Hand lever that locks a drone's folding arm open. Datum: the lever's pivot; x along the open arm.

- Pivot: 6 mm pin between ears 25.2 mm apart.
- It holds a 6 mm striker pin on the arm, 18 mm from the pivot at −42°. The striker pulls straight away from the pivot with up to 1.15 kN and must not open the lock.
- The closing arm must lift the lever by itself. It swings 60° open, to a stop on the bracket's wall 19 mm below the pivot. While the arm is folded, the hook's tip rests about 2° past shut against the end of a lug on that wall, 11.3 mm along x and 19 to 23 mm below the pivot.
- It carries a torsion spring round the pivot (1.6 mm wire, 15 mm mean diameter, 22 mm legs), a 4 mm thick safety catch on an M4 screw 18 mm along and 14 mm across the striker line, the catch's 4 mm coil spring at x = 38, and a 3 x 2 mm magnet at (−12.5, −8.5). Catch and magnet lie on the −z side, where a sensor in the bracket's ear reads the magnet.
- The arm's surface runs 25 mm below the pivot.
- Gloved hands, wet chemicals.
- Yearly need: 4,000.

A hook, a spring hub, a handle and seats for catch and magnet in one small piece, 4,000 times a year: that suits die-cast A380, drilled and tapped in a jig, tumbled, and powder-coated with its bores and thread plugged, since the 6.1 mm pivot bore has no room for a coat.

The hook's face stands 21 mm from the pivot, 18 plus the striker's radius, and square to the line between them. The 1.15 kN therefore has no lever arm about the pivot and cannot swing the hook open. The tip slopes, so the arriving striker lifts the lever and the tip then draws the arm in.

The body is 24 mm wide, which leaves 1.2 mm between the ears. Beyond them, a pad round the hole for the catch's spring makes it 26 mm. The handle reaches 116 mm from the pivot and stays within 23 mm below it, clear of the arm. A heel 22 mm from the pivot meets the wall at 60°. The side face at −z is recessed for the catch, and drafted cores lighten the thick places. A raised hub centres the torsion spring.

The part in CadQuery (millimetres):

```python
"""Lock lever."""

import math
import cadquery as cq

ARM_OFFSET = 14
ROOT_WALL = 6
STOP_Y = ARM_OFFSET + 26
STRIKER = (48, 53)
LOCK_REACH = 18
LOCK_PIN_D = 6
LOCK_SWING = 60
LOCK_ANGLE = math.degrees(math.atan2(STRIKER[1], STRIKER[0])) - 90
LEVER_PIVOT = (STRIKER[0] - LOCK_REACH * math.cos(math.radians(LOCK_ANGLE)), STRIKER[1] - LOCK_REACH * math.sin(math.radians(LOCK_ANGLE)))
LEVER_HALF, LEVER_STEP, LEVER_LENGTH, HANDLE_TOP = 12, 2, 116, -3
SPRING_WIRE = 1.6
SPRING_R = 7.5
SPRING_LEG = 22
SPRING_HEADING = 30
CATCH_SHEET = 4
CATCH_FLOOR = -7.8
CATCH_SPRING_X, CATCH_SPRING_SUNK = 38, 7
CATCH_SPRING_D = 4
LOCK_MAGNET_AT = (-12.5, -8.5)
SIDES = (1, -1)


def sin(angle):
    return math.sin(math.radians(angle))


def cos(angle):
    return math.cos(math.radians(angle))


def tan(angle):
    return math.tan(math.radians(angle))


def polar(r, angle, centre=(0, 0)):
    return (centre[0] + r * cos(angle), centre[1] + r * sin(angle))


def outline(corners, z):
    """A wire through the corners at height z, rounded by a corner's own third number."""
    points, ends = [cq.Vector(*c[:2]) for c in corners], []
    for corner, before, p, after in zip(corners, points[-1:] + points, points, points[1:] + points[:1]):
        radius = corner[2] if len(corner) > 2 else 0
        a, b = (before - p).normalized(), (after - p).normalized()
        setback = radius / math.tan(a.getAngle(b) / 2)
        ends.append((p + a * setback, p + b * setback))
    path = cq.Workplane("XY", origin=(0, 0, z)).moveTo(ends[0][1].x, ends[0][1].y)
    for start, end in ends[1:] + ends[:1]:
        path = path.lineTo(start.x, start.y)
        if start != end:
            path = path.tangentArcPoint((end.x, end.y), relative=False)
    return path.close().val()


def inset_corners(corners, by):
    """The same outline, with every side moved inward."""
    points = [cq.Vector(*c[:2]) for c in corners]
    sides = [(b - a).normalized() for a, b in zip(points, points[1:] + points[:1])]
    up = cq.Vector(0, 0, math.copysign(1, sum(a.cross(b).z for a, b in zip(points, points[1:] + points[:1]))))
    moved = []
    for corner, p, a, b in zip(corners, points, sides[-1:] + sides, sides):
        p = p + up.cross(a + b) * (by / (1 + a.dot(b)))
        moved.append((p.x, p.y, *[max(r - by * math.copysign(1, a.cross(b).dot(up)), 0.3) for r in corner[2:]]))
    return moved


def drafted(corners, z0, z1, angle):
    """A prism on the corners at z0 whose sides lean in by the angle on the way to z1."""
    head = inset_corners(corners, abs(z1 - z0) * tan(angle))
    return cq.Solid.makeLoft([outline(corners, z0), outline(head, z1)], True)


def peg(at, d, z0, z1, angle=1):
    """A round boss or core, d across at z0, that narrows by the draft angle toward z1."""
    height = abs(z1 - z0)
    return cq.Solid.makeCone(d / 2, d / 2 - height * tan(angle), height, cq.Vector(*at, z0), cq.Vector(0, 0, math.copysign(1, z1 - z0)))


def oblong(x, y):
    return [(x[0], y[0]), (x[1], y[0]), (x[1], y[1]), (x[0], y[1])]


def drill(body, bores):
    """Drilled, reamed and tapped holes, each given by its start, direction, diameter and depth."""
    for at, along, d, depth in bores:
        body = body.cut(cq.Solid.makeCylinder(d / 2, depth, cq.Vector(*at), cq.Vector(*along)))
    return body


WALL_Y = STOP_Y + ROOT_WALL
LOCK_MAGNET_D = 3
MAGNET_HEIGHT = 2
HEEL_R, HEEL_REACH = 2.5, 22  # the lever's open stop
HEEL_ANGLE = 180 - LOCK_SWING + math.degrees(math.asin((LEVER_PIVOT[1] - WALL_Y - HEEL_R) / HEEL_REACH))
BITE, BED = LOCK_REACH + LOCK_PIN_D / 2, LOCK_PIN_D / 2


def hook(reach, aside, *r):
    """A corner of lever or catch, measured from the pivot toward the striker, and across that line."""
    return (*polar(aside, LOCK_ANGLE + 90, polar(reach, LOCK_ANGLE)), *r)


CATCH_PIVOT, CATCH_Z = hook(LOCK_REACH, 14), CATCH_FLOOR - 0.1 - CATCH_SHEET
CATCH_SPRING_SEAT = (CATCH_SPRING_X, HANDLE_TOP - CATCH_SPRING_SUNK, CATCH_Z + CATCH_SHEET / 2)
LEVER_BORES = [((0, 0, LEVER_HALF), (0, 0, -1), LOCK_PIN_D + 0.1, 2 * LEVER_HALF),
               ((*CATCH_PIVOT, CATCH_FLOOR), (0, 0, 1), 4, LEVER_STEP - 1.5 - CATCH_FLOOR),
               ((*LOCK_MAGNET_AT, -LEVER_HALF), (0, 0, 1), LOCK_MAGNET_D + 0.1, MAGNET_HEIGHT),
               ((CATCH_SPRING_X, HANDLE_TOP, CATCH_SPRING_SEAT[2]), (0, -1, 0), CATCH_SPRING_D + 0.3, CATCH_SPRING_SUNK)]


def lever_casting():
    """A hook whose load line runs through its pivot, with a handle that lies over the open arm. The striker lifts it by its ramp, and its tip draws the arm in."""
    def seat(along):
        return polar(along, SPRING_HEADING, polar(SPRING_R + SPRING_WIRE / 2 - 0.1, SPRING_HEADING - 90))
    handle = [hook(BITE, -3.5), hook(BITE + 0.9, -7, 0.8), (26, -22, 3), (32, -12.4, 4), (54, -12.4, 4), (66, -23, 4), (102, -23, 6), (LEVER_LENGTH, -13, 2),
              (LEVER_LENGTH - 3, -9, 2), (100, -17.5, 6), (72, -16, 6), (58, HANDLE_TOP, 6), (30, HANDLE_TOP)]
    recess = [hook(BITE, -12), hook(BITE, 8), (27.5, -7.5, 2), (32, 0), (32, 10), (-10, 10), (-10, -20)]
    web = (
        cq.Workplane(obj=drafted([hook(13, BED, 1), hook(BITE, BED, 2), *handle, (27, 5.5, 4), (2, 6.5), (-2, -3)], LEVER_STEP, -LEVER_HALF - 2, 1))
        .cut(drafted(oblong((CATCH_SPRING_X + 4, LEVER_LENGTH + 1), (-30, 10)), -LEVER_HALF, -LEVER_HALF - 2, -20))
        .cut(drafted(oblong((-10, CATCH_SPRING_X - 4), (-30, 10)), -LEVER_HALF, -LEVER_HALF - 2, -20))
        .cut(drafted(inset_corners(recess, -0.2), CATCH_FLOOR, -LEVER_HALF - 2, -1))
    )
    lever = web.union(drafted([hook(15, BED), hook(BITE, BED, 2), *handle, (27.5, 2.5), seat(SPRING_LEG + 1), seat(9)], LEVER_STEP, LEVER_HALF, 1))
    for end, d, floor in ((polar(HEEL_REACH, HEEL_ANGLE), 2 * HEEL_R, CATCH_FLOOR), (LOCK_MAGNET_AT, LOCK_MAGNET_D + 4, -LEVER_HALF)):
        angle = math.degrees(math.atan2(end[1], end[0]))
        arm = [polar(4.5, angle + side * 90) for side in SIDES] + [polar(2, angle - side * 90, end) for side in SIDES]
        lever = lever.union(drafted(arm, LEVER_STEP, CATCH_FLOOR, 1)).union(peg(end, d, LEVER_STEP, floor))
    lever = (
        lever.union(peg((0, 0), 15, LEVER_STEP, CATCH_FLOOR))
        .union(peg((0, 0), 10, CATCH_FLOOR, -LEVER_HALF))
        .union(peg((0, 0), 2 * SPRING_R - SPRING_WIRE - 1, LEVER_STEP, LEVER_HALF))
        .cut(drafted([(6.5, -2.5, 2), (17.5, -6, 2), (17.5, 3.5, 2), (6.5, 3.5, 2)], CATCH_FLOOR, CATCH_FLOOR + 1.5, 10))
        .cut(peg((CATCH_PIVOT[0], CATCH_PIVOT[1] - 2.3), 9, LEVER_STEP - 1.5, LEVER_HALF, -2.5))
    )
    cores = [(24, -15), (30.5, -8.5), (47, -8), (57, -9.5)]
    for spot in [(0, 0), *cores]:
        lever = lever.cut(peg(spot, 4.6, LEVER_STEP, LEVER_HALF, -2.5))
        lever = lever.cut(peg(spot, 4.6, LEVER_STEP, -LEVER_HALF, -2))
    return lever


result = drill(lever_casting(), LEVER_BORES)
```
